- Fixes eight spring contacts to a circuit board before soldering, and keeps their moving tips apart inside an RJ45 jack.
- Datum, mm: x back from the jack's face, z up from the nose's underside, y from centre.
- Springs: 0.45 square wire, pitch 1.02 about y 0. Legs run along x at z 12.4, from x 4.8, just behind the board's front edge, to tails at x 7.4 (odd contacts) and 9.0 (even). Free tips lie at x 8.7, z 8.8 and swing up toward the board.
- Board: underside z 12.8, 1.0 thick; two 1.0 diameter holes at x 10.4, y ±4.3; 0.8 holes for the tails.
- Housing room: y ±5.04 at x 5.7, ±5.08 at x 10.4; floor z 8.6 behind x 7.7; open to x 11.4.
- All tails are soldered from the board's far side with this part in place.
- UL 94 V-0. Yearly need: 1,000,000.

The springs must stay in line through handling and soldering, so the holder grips them itself. Its grooves are 0.39 mm wide for 0.45 mm wire. Two 1.06 mm pegs press into the board's 1.0 mm holes and stop 0.05 mm short of its far face.

At the free ends a comb has 0.55 mm slots, 0.05 mm clear on each side of the wire. That leaves fins of 0.47 mm. The underside rises toward the front, giving the arms room to lift.

Four small crush ribs, 0.03 mm tight against the housing, centre the contacts on the plug despite the room's draft.

It is injection moulded in PA6 V0, which flows into thin fins; grooves, comb and pegs all lie along the mould's pull. PA6 melts at about 220 °C, below soldering temperature. The board shields it and a 0.15 mm recess keeps it off the solder pads, but soldering must be short and needs a test.

The part in FreeCAD (millimetres):

```python
"""Contact holder."""

import math
import FreeCAD as App
import Part
from FreeCAD import Vector

DRAFT = 0.5
LEAN = math.tan(math.radians(DRAFT))
PLAY, ROOM = 0.05, 0.15  # between pieces that bear on each other, and pieces that pass
WALL = 1.2
FLANGE_END = 11.4
PITCH = 1.02
CATCH_X = 1.6
STOP_X = CATCH_X + 6.1
PIN_Y = {pin: (4.5 - pin) * PITCH for pin in range(1, 9)}
BOARD_Z = 12.8
BOARD_T = 1
TAIL_HOLE, PEG_HOLE = 0.8, 1
WIRE = 0.45
LEG_Z = 12.4
SHORT_X, LONG_X = 7.4, 9
ODD = (1, 3, 5, 7)
TAIL_X = {pin: SHORT_X if pin in ODD else LONG_X for pin in PIN_Y}
HOLDER_X, HOLDER_END, HOLDER_HALF, HOLDER_Z = 5, FLANGE_END, 4.85, 11.2
COMB_X, COMB_END, COMB_Z, COMB_SLOT = STOP_X + 0.1, 9.7, 8.6, 0.55
PEG_X, PEG_Y, CRUSH_X, CRUSH_R, TIGHT = 10.4, 4.3, (5.7, 10.4), 0.4, 0.03
ROWS = (1, -1)


def block(x0, x1, y0, y1, z0, z1):
    """A box between these bounds."""
    return Part.makeBox(x1 - x0, y1 - y0, z1 - z0, Vector(x0, y0, z0))


# Its underside clears springs that a six-position plug lifts
profile = [
    (HOLDER_X, HOLDER_Z + 0.4),
    (COMB_X, HOLDER_Z),
    (COMB_X, COMB_Z + 0.1),
    (HOLDER_END, COMB_Z + 0.1),
    (HOLDER_END, BOARD_Z),
    (HOLDER_X, BOARD_Z),
]
outline = Part.makePolygon([Vector(x, -HOLDER_HALF, z) for x, z in profile + profile[:1]])
holder = Part.Face(outline).extrude(Vector(0, 2 * HOLDER_HALF, 0))

# Four crush ribs that centre it in the housing
ribs = []
for x in CRUSH_X:
    for side in ROWS:
        y = side * (HOLDER_HALF + ROOM + (x - WALL) * LEAN + TIGHT - CRUSH_R)
        ribs.append(Part.makeCylinder(CRUSH_R, BOARD_Z - (HOLDER_Z + 0.4), Vector(x, y, HOLDER_Z + 0.4)))
holder = holder.fuse(ribs)

# Comb in which the tips of the springs run
comb = [
    block(COMB_X, COMB_END, y - COMB_SLOT / 2, y + COMB_SLOT / 2, COMB_Z, HOLDER_Z)
    for y in PIN_Y.values()
]
holder = holder.cut(comb)

# Grooves that grip the flat sides of the springs' legs, and a recess that keeps their lands off the solder pads
groove_z = LEG_Z - WIRE / 2
grooves = [
    block(HOLDER_X, TAIL_X[pin] + WIRE / 2, y - WIRE / 2 + TIGHT, y + WIRE / 2 - TIGHT, groove_z, groove_z + 1)
    for pin, y in PIN_Y.items()
]
holder = holder.cut(grooves)

recess_z = BOARD_Z - ROOM
recess = block(HOLDER_X, LONG_X + TAIL_HOLE / 2 + 0.3, -PEG_Y, PEG_Y, recess_z, recess_z + 1)
holder = holder.cut(recess)

# Two pegs that are pressed into the board
pegs = []
for side in ROWS:
    peg = Part.makeCylinder(PEG_HOLE / 2 + TIGHT, BOARD_T - PLAY, Vector(PEG_X, side * PEG_Y, BOARD_Z))
    tip = [edge for edge in peg.Edges if edge.BoundBox.ZMin > BOARD_Z + 0.1]
    pegs.append(peg.makeChamfer(0.15, tip))
holder = holder.fuse(pegs)

result = holder.removeSplitter()
Part.show(result)
```
